- 50,000 a year of the lower lid of a small servo, which encloses its control board and lets two plugs in.
- Datum: centre of the lid's underside, z up. The joint to the housing is at z 10.3, where the housing measures 40 x 20 mm.
- Four tongues of the housing reach down inside the lid at x ±14.7, outer faces at y ±8.8, to z 4.5. They are there to locate it.
- Board: 17.2 mm wide from x −15.4 to 15.4, then 10.6 mm wide to x 18.4, z 3.5 to 4.5, with small parts underneath. Plugging in must not push it down.
- Sockets: one facing each long side at x 6.3, 7.9 mm wide, z 4.5 to 9.3. Each stands between two 0.8 mm cheeks of the housing, 10.1 mm over their outsides, which reach down inside the lid to z 4.5 and close the opening beside it.
- Four 2 mm screws at (±17.8, ±7.8) come from below. Their heads are 3.8 mm wide and bear at z 1.46.
- The servo drops through a 41 x 20.5 mm opening. Indoor use.

The lid carries only clamping and plugging forces, so thin PA6-GF30 is enough: 1.05 mm walls and a 1.3 mm floor. That leaves 2.2 mm under the board for its parts.

- The socket windows are 10.2 x 5.9 mm and open to the rim. Core and cavity can meet in them, and the two-plate mould needs no slides.
- Six ledges reach 1 mm under the board's edges. They stop 0.15 mm below it, so they catch the board when a plug is pushed in but don't bend it on closing.
- The corners are notched 1.46 mm deep for the screw heads, with 2.2 mm passages above.
- The rim is 39.9 x 19.9 mm, 0.05 mm inside the housing a side, so a small mismatch doesn't stand out past it. A 0.3 mm bevel inside the rim leads in the tongues and the board.

The part in CadQuery (millimetres):

```python
"""Bottom cover."""

from math import radians, tan
import cadquery as cq

LENGTH, WIDTH = 40, 20  # at the lower seam, where the case is widest
BOTTOM_H = 10.3
CORNER_R = 1.2
SEAM_BREAK = 0.15
SEAM_STEP = 0.05
WALL, DRAFT, LEAD_IN, INSIDE_R, FLOOR_R = 1.1, 0.5, 0.3, 0.4, 0.3
SCREW_X, SCREW_Y = 17.8, 7.8
COLUMN_R = 2.1
SCREW_HOLE_D = 2.2
BASE_T, BASE_EDGE_R = 1.3, 0.6
NOTCH_R, NOTCH_DEPTH, WINDOW_R = 2.2, 1.46, 0.4
WINDOW_X, WINDOW_W, WINDOW_H = 6.3, 10.2, 5.9
LEDGE_L, LEDGE_W, BOARD_PLAY = 1.2, 1, 0.15
BREAK = 0.1
SLIP = 0.01
TONGUE_X = 14.7
BOARD_W = 17.2
BOARD_Z = 3.5  # from the underside of the case
SCREW_PLACES = [(sx * SCREW_X, sy * SCREW_Y) for sx in (-1, 1) for sy in (-1, 1)]
RIM = cq.Plane(origin=(0, 0, BOTTOM_H), xDir=(1, 0, 0), normal=(0, 0, -1))  # looks down


def rounded(length, width, radius):
    return cq.Sketch().rect(length, width).vertices().fillet(radius)


def corner_blocks(narrow, wide, radius, angle=DRAFT):
    """Four drafted blocks between two heights, each from round a case screw out past the corner."""
    side, depth = 4 * radius, narrow - wide
    grow = depth * tan(radians(angle))
    return (
        cq.Workplane("XY", origin=(0, 0, wide))
        .rarray(2 * (SCREW_X - radius) + side, 2 * (SCREW_Y - radius) + side, 2, 2)
        .placeSketch(rounded(side + 2 * grow, side + 2 * grow, radius + grow))
        .extrude(depth, taper=angle)
    )


def room():
    """The inside of the case between its four screw columns, drafted from its mouth to its end."""
    return (
        cq.Workplane(RIM)
        .rect(LENGTH - 2 * WALL, WIDTH - 2 * WALL)
        .extrude(BOTTOM_H - BASE_T, taper=DRAFT)
        .cut(corner_blocks(BOTTOM_H, BASE_T, COLUMN_R))
        .edges()
        .filter(lambda e: e.BoundingBox().zlen > BREAK)
        .filter(lambda e: abs(e.Center().x) > SCREW_X + SLIP or abs(e.Center().y) > SCREW_Y + SLIP)
        .fillet(INSIDE_R)
        .faces("<Z")
        .edges()
        .fillet(FLOOR_R)
    )


def screw_passages(end):
    """Round holes that widen by the draft from their end to their mouth."""
    depth = BOTTOM_H - end
    return (
        cq.Workplane(RIM)
        .pushPoints(SCREW_PLACES)
        .circle(SCREW_HOLE_D / 2 + depth * tan(radians(DRAFT)))
        .extrude(depth, taper=DRAFT)
    )


def bottom_cover_skin():
    """The bottom cover's outer body, notched for the screw heads."""
    return (
        cq.Workplane(RIM)
        .placeSketch(rounded(LENGTH - 2 * SEAM_STEP, WIDTH - 2 * SEAM_STEP, CORNER_R - SEAM_STEP))
        .extrude(BOTTOM_H, taper=DRAFT)
        .faces(">Z")
        .edges()
        .chamfer(SEAM_BREAK)
        .cut(corner_blocks(NOTCH_DEPTH, 0, NOTCH_R, 4 * DRAFT))
        .faces("<Z")
        .edges()
        .fillet(BASE_EDGE_R)
    )


skin = bottom_cover_skin()

# Ledges that catch the board: below the tongues, and beside the sockets
ledges = (
    cq.Workplane("XY", origin=(0, 0, BASE_T))
    .pushPoints([(x, side * BOARD_W / 2) for x in (-TONGUE_X, 0, TONGUE_X) for side in (-1, 1)])
    .rect(LEDGE_L, 2 * LEDGE_W)
    .extrude(BOARD_Z - BOARD_PLAY - BASE_T, taper=DRAFT)
)
hollow = room().cut(corner_blocks(NOTCH_DEPTH + WALL, 0, NOTCH_R + WALL)).cut(ledges)

windows = (
    cq.Workplane(RIM)
    .center(WINDOW_X, 0)
    .rect(WINDOW_W, WIDTH + 2 * WALL)
    .extrude(WINDOW_H, taper=2 * DRAFT)
    .faces("<Z")
    .edges("|Y")
    .fillet(WINDOW_R)
)

cover = skin.cut(hollow)
# Lead-in for the board and the tongues
mouth = cover.faces(">Z").val().innerWires()[0]
cover = cover.newObject(mouth.Edges()).chamfer(LEAD_IN)
# Socket windows, open to the rim
cover = cover.cut(windows)
# Screw passages
cover = cover.cut(screw_passages(NOTCH_DEPTH))

result = cover
```
